A servo inside a drone's nose turns the elevator directly, through a short shaft that passes out of the fuselage. Measured outward from the shaft's seat in the servo's coupler: the coupler has a 6 mm bore, ends at 9 mm and clamps with an M3 set screw at 5 mm; a printed bearing of 6.25 mm bore lies from 44 to 51 mm; the hollow nylon elevator begins at 52 mm and has room for a socket up to 30 mm deep. The shaft swings 20 degrees each way and must pass the servo's stall torque of 2.4 N·m without slipping at either end. It gets wet. For the year we need 120.

Coupler and bearing ask for a 6 mm shaft, so I start from 6 mm round bar in stainless steel 304, which can run wet in the nylon bearing without rusting. At stall the full round would bear 16 x 2,400 / (π x 6³) = 57 MPa in shear. The flat described below raises that to 0.83 x 2,400 / 3³ = 74 MPa, where 0.83 is the handbook factor for a flat one sixth of the radius deep. Annealed 304 yields in shear at about 0.58 x 205 = 118 MPa, so the rod holds.

- **Length:** 77 mm. That puts 25 mm inside the elevator, where the bond bears 2,400 / 3 / (π x 6 x 25) = 1.7 MPa even if the glue works alone.
- **Flat:** 0.5 mm deep, along the whole length. At one end the set screw presses on it; at the other it keys the elevator's socket. One cut serves both ends, so they can't be out of line, and either end may go in first.

The bar is sawn, the flat is milled with the rod lying in V-blocks, and tumbling takes off the burrs that would cut the bearing.

The part in CadQuery (millimetres):

```python
"""Elevator rod. Its flat keys the elevator and takes the coupler's set screw."""

import math

import cadquery as cq

ELEVATOR_ROD = 6
ELEVATOR_FLAT = 2.5
ELEVATOR_ROD_Y = (68, 145)

half_flat = math.sqrt((ELEVATOR_ROD / 2) ** 2 - ELEVATOR_FLAT**2)

# The section of the elevator's rod, with its flat toward +X.
result = (
    cq.Workplane("XY")
    .moveTo(ELEVATOR_FLAT, half_flat)
    .threePointArc((-ELEVATOR_ROD / 2, 0), (ELEVATOR_FLAT, -half_flat))
    .close()
    .extrude(ELEVATOR_ROD_Y[1] - ELEVATOR_ROD_Y[0])
)
```
